Design the second gear of a servo's train: a wheel that is driven and a pinion that drives on, turning together. Heights are from the deck.

It runs free on a hardened 1.5 shaft, at up to 1,400 rpm. Below, it stands on a bronze neck, 2.3 across, whose end is at 1.6; it must find its centre on that neck, as the shaft is pushed in later, from above. The output gear's underside is at 4.0.

Both mating gears turn on an axis 6.0 away:
- driving: 11 teeth, module 0.2, shift 0.55, face from 1.0 to 2.5
- driven: 38 teeth, module 0.25, shift -0.55, face from 2.5 to 3.7

A 9.5 wheel on that axis fills the height up to 1.0. Reductions are 4.45:1 in and 3.8:1 out. A knock loads the gear with 0.036 N m. One per servo, 100,000 servos a year.

The reductions give 49 teeth on the wheel and 10 on the pinion. The shifts, -0.55 and 0.55, cancel those of the mating gears, so both pairs sit at exactly 6.0.

The knock puts 0.036 N m / 1.25 mm = 29 N on the pinion's teeth, roughly 290 MPa at their roots with a form factor near 3. That asks for case-hardened steel, 16MnCr5. Wheel and pinion are one piece, as a joint would have no room. A hob could not run out beside the wheel, so it is metal injection moulded, and the bore is reamed to 1.52.

- The wheel is 0.9 thick, from 1.3 to 2.2, 0.3 clear of the wheels above and below that overlap it.
- The pinion ends at 3.9, 0.1 under the output gear.
- A recess, 0.3 deep, narrows to 2.4 and centres the gear on the neck.
- The bore's upper end has a lead-in for the shaft. The pinion's teeth are chamfered on top, where the next wheel slides on.

The part in build123d (millimetres):

```python
"""Second wheel. z = 0 is the wheel's underside, 1.3 above the deck."""

from collections import namedtuple
from math import acos, cos, hypot, pi, radians, sin, sqrt, tan
from build123d import *

draft_angle = 1
z_high_seam = 18.5
fit = 0.1  # play across the neck, half of it a side
x_output = 5.4
pin_centres = 6
x_pin = x_output - pin_centres
lead_in = 0.3
pin_pad_h = 0.2
Stage = namedtuple("Stage", "module pinion wheel wheel_shift")
stage_1 = Stage(0.2, 9, 47, -0.79)
stage_2 = Stage(0.2, 11, 49, -0.55)
stage_3 = Stage(0.25, 10, 38, -0.55)
pressure_angle = 20
shift = 0.55  # of the pinions
tip_cut = 0.18  # modules taken off the pinions' tips
backlash = 0.015  # off each tooth: 0.03 a mesh
slip = 0.02
pin_d = 1.2
shaft_d = 1.5
wheel_gap = 0.3
Compound_gear = namedtuple("Compound_gear", "driven driving x z length wheel_w bore_d")
gear_a = Compound_gear(stage_1, stage_2, x_pin, z_high_seam + pin_pad_h, 2.3, 0.8, pin_d + slip)
gear_b = Compound_gear(stage_2, stage_3, x_output, gear_a.z + gear_a.wheel_w + wheel_gap, 2.6, 0.9, shaft_d + slip)
rim_lead_in, core_stock = 0.15, 0.1  # the chamfer of a bore with a thin rim; a side, in the moulded bores
neck_d, neck_dip = 2.3, 0.3  # the bronze neck dips into this gear, and holds it in line until the shaft is in
UP = (Align.CENTER, Align.CENTER, Align.MIN)


def drafted(profile, z0, z1, angle=draft_angle):
    """The profile, standing at z0, extruded to z1 with its sides leaning in by the angle."""
    base = Plane((0, 0, z0), x_dir=(1, 0, 0), z_dir=(0, 0, 1 if z1 > z0 else -1))
    with BuildPart() as prism:
        extrude(profile.moved(Location((0, 0, z0))), amount=abs(z1 - z0), dir=base.z_dir)
        draft(prism.faces().filter_by(lambda face: abs(face.normal_at().Z) < 0.5), base, angle)
    return prism.part


def circle(x, d):
    with BuildSketch() as sketch:
        with Locations((x, 0)):
            Circle(d / 2)
    return sketch.sketch


def mouth(d, size, way):
    """The lead-in of a bore d that starts at z = 0 and runs up (way 1) or down (way -1)."""
    return Cone(d / 2 + size, d / 2, size, rotation=(0 if way > 0 else 180, 0, 0), align=UP, mode=Mode.SUBTRACT)


def tip_d(module, teeth, x):
    return module * (teeth + 2 + 2 * x - (2 * tip_cut if x > 0 else 0))


def pinion_tip_d(stage):
    return tip_d(stage.module, stage.pinion, shift)


def tooth_half_angle(module, teeth, x, r):
    """Half the angle that a tooth takes up at radius r, in radians."""
    alpha = radians(pressure_angle)
    at_r = acos(min(module * teeth / 2 * cos(alpha) / r, 1))
    return (pi / 2 + 2 * x * tan(alpha) - backlash / module) / teeth + tan(alpha) - alpha - tan(at_r) + at_r


def gear_sketch(module, teeth, x):
    """Involute teeth with profile shift x, one of them on +x; the roots are rounded within the tips' clearance."""
    tip, root, base = tip_d(module, teeth, x) / 2, module * (teeth / 2 - 1.25 + x), module * teeth / 2 * cos(radians(pressure_angle))
    foot, arcs = root + module / 4, 2 if x > 0 else 1
    roll_0, roll_1 = (sqrt(max(r * r - base * base, 0)) for r in (foot, tip))
    radii = [hypot(base, roll_0 + (roll_1 - roll_0) * k / (2 * arcs)) for k in range(2 * arcs + 1)]

    def flank(r, side, tooth=0):
        angle = 2 * pi * tooth / teeth + side * tooth_half_angle(module, teeth, x, r)
        return r * cos(angle), r * sin(angle)

    with BuildLine(mode=Mode.PRIVATE) as pitch:  # one tooth and the gap after it
        for side in (-1, 1):
            for arc in range(arcs):
                ThreePointArc(*[flank(r, side) for r in radii[2 * arc:2 * arc + 3]])
            if base > foot:
                Line(flank(foot, side), flank(base, side))
        RadiusArc(flank(tip, -1), flank(tip, 1), -tip)
        ThreePointArc(flank(foot, 1), flank(root, 0, 0.5), flank(foot, -1, 1))
    with BuildSketch() as sketch:
        make_face([edge.rotate(Axis.Z, 360 * k / teeth) for k in range(teeth) for edge in pitch.edges()])
    return sketch.sketch


def pinion_solid(stage, length):
    """A pinion, its teeth chamfered at the end over which the wheel comes into mesh."""
    with BuildPart() as pinion:
        Cylinder(pinion_tip_d(stage) / 2 + slip, length, align=UP)
        chamfer(pinion.edges().group_by(Axis.Z)[-1], lead_in)
        extrude(gear_sketch(stage.module, stage.pinion, shift), amount=length, dir=(0, 0, 1), mode=Mode.INTERSECT)
    return pinion.part


machined = True
gear = gear_b
machined = machined

with BuildPart() as body:
    extrude(gear_sketch(gear.driven.module, gear.driven.wheel, gear.driven.wheel_shift), amount=gear.wheel_w, dir=(0, 0, 1))
    add(pinion_solid(gear.driving, gear.length))
    if gear is gear_b:  # it stands on the bronze neck, and its shaft comes from above
        Cone(neck_d / 2 + fit / 2 + lead_in, neck_d / 2 + fit / 2, neck_dip, align=UP, mode=Mode.SUBTRACT)
        with Locations((0, 0, gear.length)):
            mouth(gear.bore_d - 2 * core_stock, rim_lead_in + core_stock, -1)
    elif machined:
        mouth(gear.bore_d, lead_in, 1)
    if machined:
        Cylinder(gear.bore_d / 2, gear.length, align=UP, mode=Mode.SUBTRACT)
    else:
        add(drafted(circle(0, gear.bore_d - 2 * core_stock), gear.length, gear.wheel_w), mode=Mode.SUBTRACT)

result = body.part
```
